A heavy gate behind a treadmill turns on an upright axis. Its upper hinge pin must be held from a steel column some way off. Everything is measured from the pin's axis.

- The pin is 40 mm thick, drops in from above with a 48 mm head, and must be locked against turning and rising.
- The column's rear face lies 595 mm ahead of the axis. It spans 80 to 160 mm to the outside; its corners are rounded by 8 mm. The part is welded there.
- The gate turns right below. Leave 10 mm between its top collar and this part's underside, to take up welding errors.
- The gate and what hangs on it pull the pin sideways with up to 600 N, in any direction. The gate's upper bearing is a tapered one under the top collar, so it also lifts the pin, with up to 190 N.
- Indoors, painted with the column.
- 24 a year.

The main force is level, so a flat plate lying on its side is the stiff way to reach the pin. It is cut by laser from 15 mm S235, which welds to the column.

At the column the plate is 60 mm wide and sits on the flat part of the face, between 88 and 148 mm. There 600 N on 595 mm gives 357 N m, and 15 × 60² / 6 = 9,000 mm³ takes it at 40 MPa. The plate bends sideways by about 0.7 mm at the pin, which the gate's bearings don't notice.

Upward the plate is soft. 190 N on 595 mm gives 113 N m, and 60 × 15² / 6 = 2,250 mm³ takes it at 50 MPa, so the steel sees 90 MPa in all, well under its 235. But the pin rises by nearly 4 mm, which would slacken the tapered bearing. So the top collar is set last, with the pin locked and the gate carrying all that hangs on it: a lever in the 10 mm gap forces plate and collar apart until the play is gone, and the collar is then clamped. The plate is then already bent up; if the collar were only pressed down by hand, it would rise again with the plate.

The arm runs slanting to a rounded head, 64 mm wide, with a 40.3 mm hole. The play of 0.3 mm lets the pin drop in after welding. The 15 mm thickness also leaves room for a cross hole with an M8 thread from behind, whose set screw locks the pin.

The model, in FreeCAD:

```python
"""Hinge strut."""

import math
import FreeCAD as App
import Part
from FreeCAD import Vector

Y = Vector(0, 1, 0)
Z = Vector(0, 0, 1)


def outline(*corners):
    """A face through corners (u, v) or (u, v, corner radius)."""
    points = [Vector(c[0], c[1], 0) for c in corners]
    edges, ends = [], []
    for i, corner in enumerate(corners):
        point = points[i]
        if len(corner) > 2 and corner[2]:
            radius = corner[2]
            back = (points[i - 1] - point).normalize()
            ahead = (points[(i + 1) % len(points)] - point).normalize()
            half = back.getAngle(ahead) / 2
            reach = radius / math.tan(half)
            start, end = point + back * reach, point + ahead * reach
            middle = point + (back + ahead).normalize() * (radius / math.sin(half) - radius)
            ends.append((start, middle, end))
        else:
            ends.append((point, None, point))
    for i, (start, middle, end) in enumerate(ends):
        if middle is not None:
            edges.append(Part.Arc(start, middle, end).toShape())
        edges.append(Part.LineSegment(end, ends[(i + 1) % len(ends)][0]).toShape())
    return Part.Face(Part.Wire(edges))


COLUMN_X = 785
COLUMN_Y = 295
COLUMN_SECTION = (150, 80, 4)
CRANK = 345
UPPER_Y = COLUMN_Y - CRANK
COLUMN_IN = COLUMN_X - COLUMN_SECTION[1] / 2
COLUMN_HALF = COLUMN_SECTION[0] / 2
HINGE_D = 40
HINGE_T = 15
GATE_Y = 620
HINGE = (665, GATE_Y)


def make_hinge_strut():
    face, inside = UPPER_Y + COLUMN_HALF - HINGE[1], COLUMN_IN + 8 - HINGE[0]
    # behind the column
    strut = outline((inside, face), (inside + 60, face), (32, -20, 40), (32, 32, 28), (-32, 32, 28), (-32, -20, 40)).extrude(Z * HINGE_T)
    strut = strut.cut(Part.makeCylinder(HINGE_D / 2 + 0.15, HINGE_T + 2, Vector(0, 0, -1)))
    return strut.cut(Part.makeCylinder(8 / 2, 40, Vector(0, 0, HINGE_T / 2), Y))


result = make_hinge_strut()
Part.show(result)
```
